The outer side plate of a swinging arm that carries a track's drive axle, driven by a chain from the arm's pivot. Datum: the pivot, x toward the axle.
- Pivot: a bronze bush presses in, nominal seat 61.
- Axle at x 203.2, adjustable by 3 each way to tension the chain. Its bearing housing has a 35 mm round spigot to be guided, and four M6 screws on a 58 circle at 60, 120, 240 and 300°.
- Two cross ties to the other plate at (102, ±24), with 12 mm pilots.
- Block for the adjusting screw: two M5 at (153, ±12).
- Chain guard posts: M6 at (52, 0), (78, ±25), (125, 0).
- Stay inside the guard: 51 radius round the pivot, 54 round the axle.
- Load: up to 5.5 kN along x, toward the pivot.
- Mud and water; 400 a year.

The plate must hold two axes parallel while one of them can shift. I cut it from 6 mm S355 by laser. The bush seat, the tie holes and the fork are then finished in one milling set-up, because their mutual position lines up the arm.

The axle end is an open fork 35 wide, in which the spigot slides. Its closed end lies 3 beyond the nominal position, and the four M6 holes are slots with the same travel. The prongs are 20.5 wide, which leaves 9.6 of metal outside those slots.

The outline is 76 wide, with a 38 radius round the pivot, so 7.5 remains round the bush seat. The corners at the fork reach 52 from the axle and stay within the guard.

Between the bush and the fork the section is smallest at the ties: (76 − 2 × 12) × 6 = 312 mm². The 5.5 kN gives 18 MPa there. The guard posts screw straight into tapped holes in the plate.

CAD program (FreeCAD, mm):

```python
"""Rear arm plate."""

import math
import FreeCAD as App
import Part
from FreeCAD import Vector


def toward(point, length, angle):
    return point[0] + length * math.cos(math.radians(angle)), point[1] + length * math.sin(math.radians(angle))


CHAIN_PITCH = 12.7
ARM_PITCHES = 16
ARM_LENGTH = ARM_PITCHES * CHAIN_PITCH
B6202 = (15, 35, 11, 21.4)
PLATE_THICK = 6
TIE_PILOT = 12
M5 = 5.5
M6 = 6.6
ARM_HALF, ARM_OVER, FORK = 38, 38, B6202[1]  # the fork at the arm's end guides a spigot of each bearing housing
ADJUST = 3  # the axle moves so far either way to set the chain; a gauge sets both jack screws to the same gap
ARM_TIES = [(102, 24), (102, -24)]
GUARD_POSTS = [(52, 0), (78, 25), (78, -25), (125, 0)]
JACK_AT = 153
JACK_SCREWS = 24
HOUSING_PCD = 58
ARM_BUSH_D = 61


def outline(circles):
    """The face inside a line laid anticlockwise round circles (x, y, r, start angle, end angle)."""
    arcs = []
    for x, y, radius, enter, leave in circles:
        points = [Vector(*toward((x, y), radius, angle), 0) for angle in (enter, (enter + leave) / 2, leave)]
        arcs.append(points)
    edges = []
    for points, following in zip(arcs, arcs[1:] + arcs[:1]):
        edges.append(Part.Arc(*points).toShape())
        edges.append(Part.LineSegment(points[2], following[0]).toShape())
    return Part.Face(Part.Wire(edges))


def slot(start, end, width):
    """A slot along x."""
    return outline([(*start, width / 2, 90, 270), (*end, width / 2, -90, 90)])


def plate(shape, thickness, windows=(), holes=()):
    """A flat plate: an outline, less windows and round holes (place, size)."""
    cutters = [window.extrude(Vector(0, 0, thickness)) for window in windows]
    for place, size in holes:
        cutters.append(Part.makeCylinder(size / 2, thickness, Vector(*place, 0)))
    return shape.extrude(Vector(0, 0, thickness)).cut(cutters)


HOUSING_SCREWS = [toward((0, 0), HOUSING_PCD / 2, angle) for angle in (60, 120, 240, 300)]
JACK_HOLES = [(JACK_AT, way * JACK_SCREWS / 2) for way in (1, -1)]

end = ARM_LENGTH + ARM_OVER - 4
shape = outline([(0, 0, ARM_HALF, 90, 270), (end, 4 - ARM_HALF, 4, -90, 0), (end, ARM_HALF - 4, 4, 0, 90)])
windows = [
    slot((ARM_LENGTH - ADJUST, 0), (ARM_LENGTH + ARM_OVER, 0), FORK),
    *(slot((ARM_LENGTH + x - ADJUST, y), (ARM_LENGTH + x + ADJUST, y), M6) for x, y in HOUSING_SCREWS),
]
holes = [
    ((0, 0), ARM_BUSH_D),
    *((p, TIE_PILOT) for p in ARM_TIES),
    *((p, 6) for p in GUARD_POSTS),
    *((p, M5) for p in JACK_HOLES),
]

result = plate(shape, PLATE_THICK, windows, holes)
Part.show(result)
```
